- Endless track for one side of a palm-sized, skid-steered vehicle of up to 55 g, used on desks and floors indoors.
- Datum: the drive sprocket's axis. The sprocket has a rim radius of 3.5 mm and eight pockets, 1.05 mm deep, 1.7 mm wide at the rim and 1.0 mm at the floor.
- Idler: radius 4.4 mm, 50 mm ahead and 1.1 mm below.
- Four road wheels: radius 4.4 mm, 7.5 to 40.5 mm ahead at 11 mm spacing, 4.0 mm below.
- Idler and road wheels are 7 mm wide, with a middle groove 2.2 mm wide and 2.4 mm deep.
- Screw heads hang 5.4 mm above the datum over the upper run.
- There is no tensioner, and it must go on by hand.
- The sprocket gives 7.4 mN m running and 15 mN m stalled. A held track should let go before the stall torque, to spare the gears.
- 4,000 a year.

The track has to be its own spring, so it is natural rubber of about 70 Shore A, pressed as a closed loop. The path round the wheels is about 131 mm at the pitch line. The loop is moulded 2.1 per cent shorter and pulls with about 0.7 N.

Forty lugs give 3.28 mm of pitch when fitted, against 3.30 mm on the sprocket. Each is 0.9 mm high and 1.8 mm wide, which leaves 0.2 mm a side in the wheels' groove, so the lugs guide as well as drive. They taper from 1.3 to 0.8 mm to enter the pockets. I expect them to jump at about 9 mN m; that is to be tested.

Cross bars 1.1 mm thick carry the lugs, and 0.8 mm webs between them do the bending. The band is 7 mm wide, with two rows of fine ribs outside.

It is moulded in its running outline, so its cured bends travel round as low humps. The thin webs keep these down to an estimated 0.7 mm, under 0.9 mm of free height.

The part in CadQuery (millimetres):

```python
"""Track. Cross bars with a lug each, joined by thin webs.

The origin lies on the floor at mid-width, 25 mm ahead of the drive sprocket's axis and 9.5 mm below it; -y points ahead, z up.
"""

from math import acos, atan2, cos, degrees, pi, sin
import cadquery as cq

TRACK_W = 7
BAND, TREAD_DEPTH, TREAD_W, RIBS_PER_LUG, SMOOTH_W = 1.1, 0.2, 0.5, 3, 1.8
LUGS, LUG_H, LUG_W, LUG_ROOT, LUG_TIP = 40, 0.9, 1.8, 1.3, 0.8
WEB, WEB_FLANK = 0.8, 0.1  # between its lugs the band is thinned from inside, so that it bends freely
PITCH_LINE = BAND - WEB / 2  # the middle of the webs, over the rims
TRACK_SHORT = 0.5
WHEEL_R = 4.4
IDLER = (-25, 8.4)
ROAD_Z = BAND + WHEEL_R
ROAD_Y, ROAD_PITCH, ROAD_COUNT = 1, 11, 4
ROAD = [(ROAD_Y + (k - (ROAD_COUNT - 1) / 2) * ROAD_PITCH, ROAD_Z) for k in range(ROAD_COUNT)]
DRIVE_Y, DRIVE_Z = 25, 9.5
SPROCKET_R = 3.5


def track_line(offset):
    """The unstretched loop round sprocket, idler and end road wheels, this far outside its pitch line, from the top of the sprocket."""
    rims = [
        (cq.Vector(DRIVE_Y, DRIVE_Z), SPROCKET_R - TRACK_SHORT),
        (cq.Vector(*IDLER), WHEEL_R - TRACK_SHORT),
        (cq.Vector(*ROAD[0]), WHEEL_R),
        (cq.Vector(*ROAD[-1]), WHEEL_R),
    ]
    pairs = list(zip(rims, rims[1:] + rims[:1]))
    normals = [atan2((b - a).y, (b - a).x) - acos((ra - rb) / (b - a).Length) for (a, ra), (b, rb) in pairs]
    on = lambda centre, r, angle: centre + cq.Vector(cos(angle), sin(angle)) * (r + PITCH_LINE + offset)
    edges = []
    for (a, b), start, end in zip(pairs, normals, normals[1:] + normals[:1]):
        edges.append(cq.Edge.makeLine(on(*a, start), on(*b, start)))
        edges.append(cq.Edge.makeThreePointArc(on(*b, start), on(*b, start + (end - start) % (2 * pi) / 2), on(*b, end)))
    return edges


def track_stations(count):
    """Evenly spaced places on the pitch line, with x pointing out of the loop; the first lies mid-way round the sprocket."""
    edges = track_line(0)
    length, stations = sum(e.Length() for e in edges), []
    for k in range(count):
        run = (k * length / count - edges[-1].Length() / 2) % length
        for edge in edges:
            if run <= edge.Length():
                break
            run -= edge.Length()
        way = edge.tangentAt(run / edge.Length())
        place = edge.positionAt(run / edge.Length())
        stations.append(cq.Location(place, cq.Vector(0, 0, 1), degrees(atan2(way.y, way.x)) - 90))
    return stations


def row(count, points, x, width):
    """Prisms of this outline at evenly spaced stations, from x over this width."""
    outlines = cq.Sketch().push(track_stations(count)).polygon(points + points[:1])
    return cq.Workplane("YZ", origin=(x, 0, 0)).placeSketch(outlines).extrude(width)


# It is moulded in its running outline, not as a round ring; the webs let those bends flatten to 0.7, with 0.9 free under the screw heads
outer, inner, bar = WEB / 2, -PITCH_LINE, LUG_ROOT / 2
band = (
    cq.Sketch()
    .face(cq.Wire.assembleEdges(track_line(outer)))
    .face(cq.Wire.assembleEdges(track_line(-outer)), mode="s")
)
track = cq.Workplane("YZ", origin=(-TRACK_W / 2, 0, 0)).placeSketch(band).extrude(TRACK_W)
bar_outline = [(-0.1, bar + WEB_FLANK), (inner, bar), (inner, -bar), (-0.1, -bar - WEB_FLANK)]
track = track.union(row(LUGS, bar_outline, -TRACK_W / 2, TRACK_W))

# grooves that leave two rows of ribs
groove = [(outer - TREAD_DEPTH, 0), (outer + TREAD_DEPTH, -TREAD_W), (outer + TREAD_DEPTH, TREAD_W)]
for x in (SMOOTH_W / 2, -TRACK_W / 2):
    track = track.cut(row(RIBS_PER_LUG * LUGS, groove, x, (TRACK_W - SMOOTH_W) / 2))

# lugs that drive and guide
lug = [(inner, bar), (inner - LUG_H, LUG_TIP / 2), (inner - LUG_H, -LUG_TIP / 2), (inner, -bar)]
track = track.union(row(LUGS, lug, -LUG_W / 2, LUG_W))

result = track
```
